Design the side lip of a folding roof shutter: it keeps rain out of the slit's edge and guides a second shutter that slides down over this one. Two a dome, 60 a year. Widths are from the slit's middle, heights from the dome's centre, and radii from the level axis that runs through that centre across the slit, with everything shut.

The folding shutter's ASA skin ends at 603 mm. Along that edge its outer radius is 1,686 mm, from 48 to 960 mm high. The slit's raised rim has its outer face at 600 mm and its top at a radius of 1,668. The upper shutter's side flap starts at 614 mm, and its skin passes over the lip at 1,689 mm. It comes down from above and may arrive 10 mm low at its corners. It must not catch on the skin's edge.

The lip is a flat arc of 8 mm ASA, cut with a router and glued to the edge of the skin, which is the same plastic and grows with it. It must not be cut by laser: ASA this thick melts and chars, and gives off hydrogen cyanide. Standing from 603 to 611 mm, it has 3 mm to the rim on one side and 3 mm to the upper shutter's flap on the other.

Its outer edge follows the skin at 1,686 mm. The inner edge is at 1,645 mm, so it hangs 23 mm below the rim's top, and water running off the skin drips outside the slit.

Above the skin's top edge the lip goes on as a horn, up to 37.5°. Its tip is at 1,662 mm and it rises 24 mm over about 82 mm. A corner that arrives 10 mm low, at 1,679 mm, meets this ramp first and is lifted before the two skins' edges cross.

CAD program (FreeCAD, mm):

```python
"""Lower lip. It ends in a ramp: the upper shutter's corners lead, and ride up it before the two skins' edges cross.
It is drawn flat about z = 0, which lies 607 from the slit's middle. From the dome's centre x points to the front and y up."""

import math
import FreeCAD as App
import Part
from FreeCAD import Vector

KNUCKLE = 4
SILL_Z = 40
LIP_T = 8
LOWER_R = 1791
LOWER_HALF = 603
LOWER_TOP = 960
LOWER_FOOT = SILL_Z + 2 * KNUCKLE
LOWER_LIP_R = 1645
HORN_ANGLE, HORN_R = 37.5, (1662, 1650)  # the tip of the ramp on each lip


def sin(a):
    return math.sin(math.radians(a))


def cos(a):
    return math.cos(math.radians(a))


def leg(hypotenuse, *others):
    return math.sqrt(hypotenuse**2 - sum(v * v for v in others))


def polar(r, a):
    return Vector(r * cos(a), r * sin(a), -LIP_T / 2)


def crown(r, y0, y1):
    """Three points of an arc of radius r about the origin, in front of it, from y0 to y1."""
    return [Vector(leg(r, y), y, -LIP_T / 2) for y in (y0, (y0 + y1) / 2, y1)]


outer = crown(leg(LOWER_R, LOWER_HALF), LOWER_FOOT, LOWER_TOP)
inner = crown(LOWER_LIP_R, LOWER_TOP, LOWER_FOOT)
ramp = Part.makePolygon([outer[-1]] + [polar(r, HORN_ANGLE) for r in HORN_R] + [inner[0]])
edges = [Part.Arc(*outer).toShape()] + ramp.Edges + [Part.Arc(*inner).toShape(), Part.makeLine(inner[-1], outer[0])]

result = Part.Face(Part.Wire(edges)).extrude(Vector(0, 0, LIP_T))
Part.show(result)
```
